- The handle of a clamp screw that locks a sliding collar on a stand's central tube.
- Datum: the tube's axis; distances along the screw.
- Screw: M6 × 20 with a hexagon head, 10 mm across flats and 4 mm high. The head's underside is at 34.5 mm and the tip at 14.5 mm when tight.
- The collar's outer face is at 25 mm. The knob must not touch it at full tightness.
- With the stand folded, the knob lies between two legs about 60 mm apart.
- Torque: 1 N·m holds the stand; a strong hand gives 2 N·m.
- Thumb and finger should each need less than 40 N for the holding torque.
- Wet hands, sun, knocks.
- 50,000 a year.

At 34.5 mm across, 1 N·m takes about 29 N each from thumb and finger. Eight rounded lobes with hollows 1.8 mm deep keep wet fingers from slipping.

The knob is PA6-GF30, moulded over the screw. The buried hexagon carries the torque, so there is no glue or cross pin, and 2 mm of plastic covers the head.

Behind the head, an 11 mm boss reaches back along the shank to 8 mm. It steadies the screw and leaves 12 mm of thread free. Its end stays 1.5 mm clear of the collar when the screw is tight.

The grip is 8.5 mm deep in all. It is cored from behind to a 2 mm rim and a front of about 2.5 mm, since a solid disc would sink and take long to cool. The mould parts at the back of the lobes, which have 1° of draft.

The model, in FreeCAD:

```python
"""Knob. Moulded over a hexagon screw, whose head bears on z = 0."""

import math

import FreeCAD as App
import Part
from FreeCAD import Vector

WALL = 2.5
KNOB_D = 34.5
KNOB_FACE_D = 27.5
KNOB_T = 8.5
KNOB_FRONT = 6
KNOB_LOBES, LOBE_R, SCALLOP_R, SCALLOP_DEPTH = 8, 3.2, 5, 1.8
STUD_D = 6
STUD_L = 20
KNOB_NUT_AF = 10


def polar(radius, angle):
    return Vector(radius * math.cos(angle), radius * math.sin(angle), 0)


def lobes(inset):
    outer_r = KNOB_D / 2 - inset
    scallop_r = SCALLOP_R + inset
    corner_r = LOBE_R - inset
    scallop_at = KNOB_D / 2 + SCALLOP_R - SCALLOP_DEPTH
    corner_at = KNOB_D / 2 - LOBE_R
    step = 2 * math.pi / KNOB_LOBES

    # angle at the knob's axis between a scallop's centre and a corner's centre
    spread = math.acos(
        (corner_at**2 + scallop_at**2 - (SCALLOP_R + LOBE_R) ** 2)
        / (2 * corner_at * scallop_at)
    )

    def corner(scallop_angle, angle):
        """Start, middle and end of a rounded corner, from the scallop outwards."""
        centre = polar(corner_at, angle)
        inner = (polar(scallop_at, scallop_angle) - centre).normalize()
        outer = polar(1, angle)
        middle = (inner + outer).normalize()
        return [centre + d * corner_r for d in (inner, middle, outer)]

    edges = []
    for i in range(KNOB_LOBES):
        angle = i * step
        before = corner(angle, angle - spread)
        after = corner(angle, angle + spread)
        arcs = [
            (before[2], before[1], before[0]),
            (before[0], polar(scallop_at - scallop_r, angle), after[0]),
            (after[0], after[1], after[2]),
            (after[2], polar(outer_r, angle + step / 2), polar(outer_r, angle + step - spread)),
        ]
        edges += [Part.Arc(*points).toShape() for points in arcs]
    return Part.Wire(edges)


def drafted(inset, z, height, angle):
    """The lobes at z, raised by height, with sides that lean in by the angle."""
    lean = height * math.tan(math.radians(angle))
    bottom = lobes(inset).translated(Vector(0, 0, z))
    top = lobes(inset + lean).translated(Vector(0, 0, z + height))
    return Part.makeLoft([bottom, top], True, True)


def hexagon(across, height):
    radius = across / math.cos(math.pi / 6) / 2
    points = [polar(radius, math.radians(60 * i)) for i in range(6)]
    return Part.Face(Part.makePolygon(points + points[:1])).extrude(Vector(0, 0, height))


def make_knob_screw():
    return hexagon(KNOB_NUT_AF, 4).fuse(
        Part.makeCylinder(STUD_D / 2, STUD_L, Vector(0, 0, -STUD_L))
    )


front = KNOB_FRONT
face = Part.makeCone(KNOB_FACE_D / 2 + 0.2, KNOB_FACE_D / 2 - 0.3, 1, Vector(0, 0, front - 1))
boss = Part.makeCone(5.3, 5.5, 4.5, Vector(0, 0, -8)).fuse(
    Part.makeCone(7.6, 7.8, front - 1 + 3.5, Vector(0, 0, -3.5))
)

body = drafted(0, front - KNOB_T, KNOB_T - 0.6, 1)
top_face = max(body.Faces, key=lambda f: f.CenterOfMass.z)
body = body.makeFillet(0.8, top_face.Edges)

result = (
    body.fuse(face)
    .cut(drafted(2, front - KNOB_T, KNOB_T - WALL, 1))  # cored from behind
    .fuse(boss)
    .cut(make_knob_screw())
    .removeSplitter()
)
Part.show(result)
```
